- Frame-side mount of a removable bicycle battery, 20,000 a year.
- Datum: lock-bolt axis, tube surface; distances tailward and up.
- Inside lies an aluminium channel 38 × 293 × 6.5 mm, from -10, held by six M3 screws from below, 12 mm off centre at 16, 144 and 272. M5 frame bolts clamp it through 20 mm rings, 3 mm thick, at 112 and 176, each ±15 mm; like slots at 48 and 240 are spare.
- Four rubber buffers sit in the channel, 12 mm off centre at 80 and 208. Their barbs, 5.4 mm wide, reach 2.5 mm below it.
- Lock bolt: 8 mm, in the pack; its tip is 1.5 mm up when locked, 7.5 mm when drawn, and passes over the rail's nose end.
- Pack's lips: 12 mm long, tops 7 mm up, inner edges 22.15 mm off centre, starting at 38, 100, 162 and 224. They arrive from the nose, sliding 14 mm.
- Pack's floor is 10.3 mm up, its channel 53.2 mm wide. Its rear wall, at 273.8, must be stopped there.
- Two 1.5 mm contact blades, 8 mm off centre and 18 mm up, project 14 mm from a face at 294. They are 8 mm high there; behind the face their feet stand on the floor, 3 mm up, and end at 306.
- A lid lies on the end housing, 25.5 mm up, and reaches over the blades as a hood. Two 2.9 mm screws hold it from below, 19.5 mm off centre at 314.5, in bosses that come down to 16 mm.
- Cable bush: hole 14 mm, flats 12.6, 13.5 mm up, in the end wall at 321.
- Loads: 370 N up from each first lip, 220 N on the stop.
- Mud and spray.

Tabs, stop, blade seats and cable entry in one piece call for moulding. Glass-filled nylon gives the stiffness, in a flame-retardant grade because it holds the contact blades.

Eight tabs, 12 mm long, 4 mm out and 3 mm thick, sit over the lips. At 370 N a first tab sees 370 × 2.1 / 18 = 43 MPa if fully engaged. But in the lock as drawn the key drives the bolt down, and can load it so with the bolt blocked and the lips less than half engaged. There the rail falls short: with 6 mm engaged a tab sees 370 × 2.1 / 9 = 86 MPa, and with less than about 5 mm it passes the 100 MPa or so at which such nylon breaks when moist. Thicker tabs don't fit between the lips and the pack's floor. The lock must therefore change before the rail is made: its designer is asked for a bolt that the key only lifts and a spring presses down, with 20 N at most. A blocked bolt must be able to stay up by its whole stroke, 7.5 - 1.5 = 6 mm, while the key turns. Leverage makes that 25 N at the first tabs. Even if one tab took it all on its first 1 mm, which the chamfer thins to 2 mm, it would see 25 × 2.1 / 0.67 = 78 MPa. The key then also turns with the pack not home, so the user must be told that the pack is locked only once the bolt has snapped in. A 1 mm chamfer on the nose edge leads the lips in. The mould parts at the tabs' underside, with draft both ways.

The floor is 3 mm, as thick as the rings, and has slots 20.6 mm wide for them. The bolts therefore clamp metal, not nylon that would creep.

Two 3.2 mm guard walls beside the blades stop the pack. Over about 90 mm² the 220 N gives 2.4 MPa.

In the 25.5 mm high end housing, slots 1.7 mm wide hold the blades, and forks behind take the push of docking. Holes of 3 mm drain the floor.

The part in CadQuery (millimetres):

```python
"""Rail. y runs tailward and is 46 at the lock bolt's axis; z runs up from the tube."""

import cadquery as cq

FINE_DRAFT = 0.6
CLEAR = 3.2
HEAD_ROOM = 6.8
POST = 10.2
LENGTH = 367
WALL = 3
LOCK_Y = 46
BOLT_D = 8
RAIL_Y = 33
RAIL_W = 44
RAIL_H = 10
RAIL_WALL = 2.6
TAB_YS = (84, 146, 208, 270)
TAB_L = 12
TAB_OUT = 4
TAB_Z = 7
SLOT, SLOT_YS = (35, 5.3), [94 + 64 * k for k in range(4)]
SPACER_D = 20
LOCK_HOLE = 8.6
STIFFENER_SCREWS = [(s * 12, y) for s in (1, -1) for y in (62, 190, 318)[::s]]
BUFFERS = [(s * 12, y) for s in (1, -1) for y in (126, 254)[::s]]
BUFFER_HOLE = 4
HOUSING_Y, HOUSING_H, LID_T, LID_POST_Z = 340, 25.5, 2.5, 16
GUARD_X, GUARD_T = 21.3, 3.2  # two walls beside the blades carry the lid's hood and stop the pack
HOUSING_W = RAIL_W + 2 * TAB_OUT
LID_SCREWS = [(19.5, 360.5), (-19.5, 360.5)]
BUSH_Z = 13.5
BUSH_HOLE = 14
BUSH_FLATS = 12.6
BOX_Y = 320
POLE_X = 8
POLE_Z = 18
BLADE_T = 1.5
BLADE_H = 8
BLADE_ROOT = 12


def level(z):
    return cq.Workplane("XY", origin=(0, 0, z))


def housing_plan(inset=0):
    return (
        cq.Sketch()
        .push([(0, (HOUSING_Y + LENGTH) / 2)])
        .rect(HOUSING_W - 2 * inset, LENGTH - HOUSING_Y - 2 * inset)
        .reset()
        .vertices()
        .fillet(5 - inset)
        .reset()
    )


def rail_plan(inset=0):
    start, end = RAIL_Y + inset, HOUSING_Y + (0 if inset else 3)
    return (
        cq.Sketch()
        .push([(0, (start + end) / 2)])
        .rect(RAIL_W - 2 * inset, end - start)
        .reset()
        .vertices("<Y")
        .fillet(3.5 - inset)
        .reset()
    )


def lid_cones(bottom, top, height):
    cone = cq.Solid.makeCone(bottom, top, height)
    return level(0).pushPoints(LID_SCREWS).eachpoint(lambda loc: cone.moved(loc))


def lid_wells():
    return lid_cones(HEAD_ROOM / 2, HEAD_ROOM / 2 - 0.15, LID_POST_Z - LID_T)


def bush_hole():
    plane = cq.Workplane("XZ", origin=(0, LENGTH, BUSH_Z))
    flats = plane.rect(BUSH_HOLE + 1, BUSH_FLATS).extrude(WALL, both=True)
    return plane.circle(BUSH_HOLE / 2).extrude(WALL, both=True).intersect(flats)


rail = cq.Workplane("XY")
for plan, top in ((rail_plan, RAIL_H), (housing_plan, HOUSING_H)):
    for end in (0, top):
        rail = rail.union(level(TAB_Z).placeSketch(plan()).extrude(end - TAB_Z, taper=FINE_DRAFT))

for y in TAB_YS:
    tab = (
        cq.Workplane("XY", origin=(0, y + TAB_L / 2, TAB_Z))
        .box(HOUSING_W, TAB_L, RAIL_H - TAB_Z, centered=(True, True, False))
        .edges("|X")
        .edges("<Y and <Z")
        .chamfer(1)
    )
    rail = rail.union(tab)

guard_l = HOUSING_Y - BOX_Y + 2.5
guard_x = GUARD_X + GUARD_T / 2
rail = rail.union(
    level(TAB_Z)
    .pushPoints([(x, BOX_Y - 0.12 + guard_l / 2) for x in (-guard_x, guard_x)])
    .rect(GUARD_T, guard_l)
    .extrude(HOUSING_H - TAB_Z, taper=FINE_DRAFT)
)

for plan, top in ((rail_plan, RAIL_H), (housing_plan, HOUSING_H)):
    rail = rail.cut(level(top).placeSketch(plan(RAIL_WALL - 0.2)).extrude(WALL - top, taper=FINE_DRAFT))

# the drawn bolt passes here
rail = rail.cut(
    cq.Workplane("XY", origin=(0, RAIL_Y, TAB_Z)).box(BOLT_D + 2, 8, RAIL_H, centered=(True, True, False))
)

rail = rail.cut(
    level(0)
    .pushPoints([(0, y) for y in SLOT_YS])
    .slot2D(SLOT[0] - SLOT[1] + SPACER_D + 0.6, SPACER_D + 0.6, 90)
    .pushPoints([(0, LOCK_Y)])
    .circle(LOCK_HOLE / 2 + 0.5)
    .pushPoints(BUFFERS)
    .circle(BUFFER_HOLE / 2 + 1.2)
    .pushPoints([(0, HOUSING_Y - 5), (0, HOUSING_Y + 6), (0, LENGTH - 5)])  # drains
    .circle(1.5)
    .extrude(WALL)
)

# seen from below, y runs the other way
rail = (
    rail.copyWorkplane(cq.Workplane("XY").transformed(rotate=(180, 0, 0)))
    .pushPoints([(x, -y) for x, y in STIFFENER_SCREWS])
    .cskHole(2 * 1.7, 2 * 3.36, 90, depth=WALL)
)

# forks behind the blades, under the cord's cores
rail = rail.union(
    level(WALL)
    .pushPoints([(x, HOUSING_Y + BLADE_ROOT) for x in (-POLE_X, POLE_X)])
    .rect(5.4, 5)
    .extrude(8, taper=FINE_DRAFT)
)
for y, long, z in ((HOUSING_Y - 1, 4, POLE_Z - BLADE_H / 2 - 0.8), (HOUSING_Y + BLADE_ROOT - 3.9, 4, WALL)):
    rail = rail.cut(
        level(z)
        .pushPoints([(POLE_X, y + long / 2), (-POLE_X, y + long / 2)])
        .rect(BLADE_T + 0.2, long)
        .extrude(13, taper=-FINE_DRAFT)
    )

rail = (
    rail.union(lid_cones(POST / 2, POST / 2 - 0.2, LID_POST_Z))
    .cut(level(0).pushPoints(LID_SCREWS).circle(CLEAR / 2).extrude(HOUSING_H))
    .cut(lid_wells())
    .cut(bush_hole())
)

result = rail
```
